Design the piece that joins two 17 mm shafts end to end in a robot arm's A5 drive line. The robot has two such joints, so we need 800 a year of one design.

- The shaft ends stand 1 mm apart, on one axis.
- Each shaft has a 5 × 5 × 25 key, sunk 3 mm. Measured from the middle of the joint, the keys together reach 27 mm to either side.
- Shaft diameters lie between 16.94 and 17.01 mm. Three of the four ends are set in retaining compound; the fourth must slide out when the motor is drawn.
- Torque 22 Nm, 60 Nm at peak, both ways, up to 3,500 rpm.
- Neighbouring joints turn close by: stay within 75 mm across.

The space is dry and closed.

A plain sleeve does this. The shafts share one axis, so nothing has to flex, and a round part without screws runs true at 3,500 rpm.

The length is 58 mm, which just covers both keys. The bore is 17.05 mm: every shaft end slides in, and the compound fills the few hundredths that remain at three of them. The fourth, 16.94 mm thick, gets none and keeps 0.11 mm of play.

At 60 Nm the key pushes with 60 / 0.0085 = 7.1 kN on a flank about 2 mm high and 20 long, or 176 MPa. That calls for a strong steel, so it is 42CrMo4. With an outside of 34 mm, 6.2 mm of wall remain over the keyway.

It is turned, bored and reamed. One keyway runs right through, so a single pass of the broach serves both keys. The ends are chamfered 0.8 mm inside and out to start the shafts, and the sleeve is blackened.

CAD program (CadQuery, mm):

```python
"""Coupling sleeve."""

import cadquery as cq

BOND = 0.05  # on the bore of a keyed hub that is slid on, for the retaining compound that takes up its play
KEY_WIDE, KEY_HIGH, KEY_SUNK = 5, 5, 3  # for a 17 shaft, DIN 6885
SLEEVE_LONG = 58
LEAD_IN = 0.8


def hub_keyway(d):
    """Width of a hub's keyway, and how far it reaches from the axis."""
    return KEY_WIDE, d / 2 + KEY_HIGH - KEY_SUNK + 0.3


def make_coupling_sleeve():
    wide, reach = hub_keyway(17)
    keyway = cq.Workplane("XY").box(reach, wide, 2 * SLEEVE_LONG, centered=(False, True, True))
    return (
        cq.Workplane("XY", origin=(0, 0, -SLEEVE_LONG / 2))
        .circle(34 / 2)
        .circle((17 + BOND) / 2)
        .extrude(SLEEVE_LONG)
        .edges("%CIRCLE")
        .chamfer(LEAD_IN)
        .cut(keyway)
    )


result = make_coupling_sleeve()
```
